A drone's thin plastic tail shell is held to an upright sheet wall at four points. This part makes the uppermost connection and stays in the shell when the tail comes off. Datum: the screw's axis at the wall's rear face.

- The screw is a 2.9 × 9.5 mm tapping screw, driven from the front through 1 mm sheet.
- The shell's inner surface lies about 15 mm above the axis and curves gently both ways. The part is glued to it.
- A rubber seal sits on the wall's edge. It comes down to 5 mm above the axis at the wall, and its lip reaches 10 mm rearward under the shell.
- Load: handling, up to 50 N.
- Light rain. 60 a year, with no tooling money.

The seal is in the way: glue is possible only more than 10 mm behind the wall, while the screw comes through at the wall itself. So the part has two regions. A round boss, 8 mm across, runs 11 mm back beneath the seal, with 1 mm to spare. Behind it a pad, 12 mm thick, rises and widens to the shell.

The pad's top copies the shell's curve with 0.1 mm left for glue, and is roughly 27 mm wide. With the whole 50 N pulling at the wall, 17 mm ahead of the pad's middle, the glue sees about 1.5 MPa at its edge.

A surface curved both ways would be slow to mill, and 60 pieces don't pay for a mould. PA12 sintered from powder gives the curve at no extra cost and holds a tapping screw well. The pilot hole is 2.3 mm and 12 mm deep, longer than the screw's 8.5 mm of grip.

The part in build123d (millimetres):

```python
"""Top lug, in the whole drone's coordinates: x runs rearward and z up, and the screw's axis meets the wall's rear face at (202, 0, 416)."""

import math
from bisect import bisect
from functools import cache
from itertools import accumulate
from build123d import *

RAIL_Z = 250
CROSS_X = 185  # with BLOCK, sets where the wall stands
PILOT = 2.3
BLOCK = 32
SHEET = 1
BULKHEAD_X = CROSS_X + BLOCK / 2
WALL = 1.2
SEAM = 0.5
RIM_Z = RAIL_Z + BLOCK / 2
SEAM_X = BULKHEAD_X + SHEET + SEAM
TAIL_ROWS = [(185, 398, 247, 435, 122, 1.15, 1.4), (SEAM_X, 383, 250, 434, 138, 1.2, 1.4), (228, 352, 260, 432, 166, 1.2, 1.4),
             (300, 210, 322, 427, 258, 1.35, 1.5), (350, 108, 370, 423, 328, 1.7, 1.8), (378, 52, 395, 419, 370, 2, 2),
             (388, 28, 403, 415, 390, 2, 2), (392, 12, 405, 410, 400, 2, 2)]
TAIL_LUGS = {"top": (0, 416, 90), "keel": (0, 170, -90), "left": (-280, 323, 125), "right": (280, 323, 55)}
LUG_BOSS, LUG_PAD = 11, 12
HANGING = (Align.CENTER, Align.CENTER, Align.MAX)
TAIL_FACE_X = BULKHEAD_X + SHEET


def smooth(rows, count):
    """Rows at even steps, on curves that pass through the given ones and never overshoot them."""
    steps = [math.dist(a, b) for a, b in zip(rows, rows[1:])]
    rates = [[(v - u) / h for u, v in zip(a, b)] for a, b, h in zip(rows, rows[1:], steps)]
    inner = [[2 * p * q / (p + q) if p * q > 0 else 0 for p, q in zip(a, b)] for a, b in zip(rates, rates[1:])]
    slopes, run, out = [rates[0], *inner, rates[-1]], [0, *accumulate(steps)], []
    for i in range(count):
        s = run[-1] * i / (count - 1)
        k = min(bisect(run, s), len(steps)) - 1
        t, h = (s - run[k]) / steps[k], steps[k]
        out.append([(1 + 2 * t) * (1 - t) ** 2 * a + t * (1 - t) ** 2 * h * p + t * t * (3 - 2 * t) * b + t * t * (t - 1) * h * q
                    for a, b, p, q in zip(rows[k], rows[k + 1], slopes[k], slopes[k + 1])])
    return out


def arch(half, foot, crown, fullness, count=24):
    """Points (y, z) from +y over the crown to -y; fullness 1 gives a parabola and 2 an ellipse."""
    spread = [0.6 * math.cos(k * math.pi / count) + 0.4 * (1 - 2 * k / count) for k in range(count + 1)]
    return [(half * u, foot + (crown - foot) * max(1 - u * u, 0) ** (1 / fullness)) for u in spread]


def lofted(frames, wall, closed=False):
    """A solid along X through frames (x, points); with a wall, the room that this wall leaves inside."""
    grid = [[Vector(x, y, z) for y, z in points] for x, points in frames]
    wires, last = [], len(grid) - 1
    for i, ring in enumerate(grid):
        points, n = [], len(ring)
        for j, p in enumerate(ring):
            across = ring[(j + 1) % n] - ring[j - 1] if closed else ring[min(j + 1, n - 1)] - ring[max(j - 1, 0)]
            along = grid[min(i + 1, last)][j] - grid[max(i - 1, 0)][j]
            q = p + along.cross(across).normalized() * wall
            points.append(Vector(p.X + {0: -wall if closed else wall, last: -wall}[i], q.Y, q.Z) if i in (0, last) else q)
        curve = Edge.make_spline(points, periodic=closed, parameters=list(range(n + closed)))
        wires.append(Wire([curve] if closed else [curve, Edge.make_line(points[-1], points[0])]))
    return Solid.make_loft(wires)


def tail_frame(half, mid, crown, keel, above, below):
    """Points (y, z) round the tail, from its crown."""
    ring = arch(half, mid, crown, above, 16)[:-1] + arch(half, mid, keel, below, 16)[:0:-1]
    return ring[8:] + ring[:8]


@cache
def tail_body(wall=0):
    return lofted([(x, tail_frame(*sizes)) for x, *sizes in smooth(TAIL_ROWS, 30)], wall, closed=True)


name = "top"

y, z, way = TAIL_LUGS[name]
stand = LUG_BOSS if z > RIM_Z else 0
with BuildPart() as lug:
    with BuildSketch(Plane.YZ.offset(TAIL_FACE_X + stand)):
        with Locations(Location((y, z), way)):
            Polygon((-5, -5), (40, -24), (40, 24), (-5, 5), align=None)
    extrude(amount=LUG_PAD)
    with Locations(Plane((TAIL_FACE_X, y, z), z_dir=(-1, 0, 0))):
        Cylinder(4, LUG_BOSS, align=HANGING)
        Hole(PILOT / 2, LUG_PAD)
    add(tail_body(WALL + 0.1), mode=Mode.INTERSECT)

result = lug.part
```
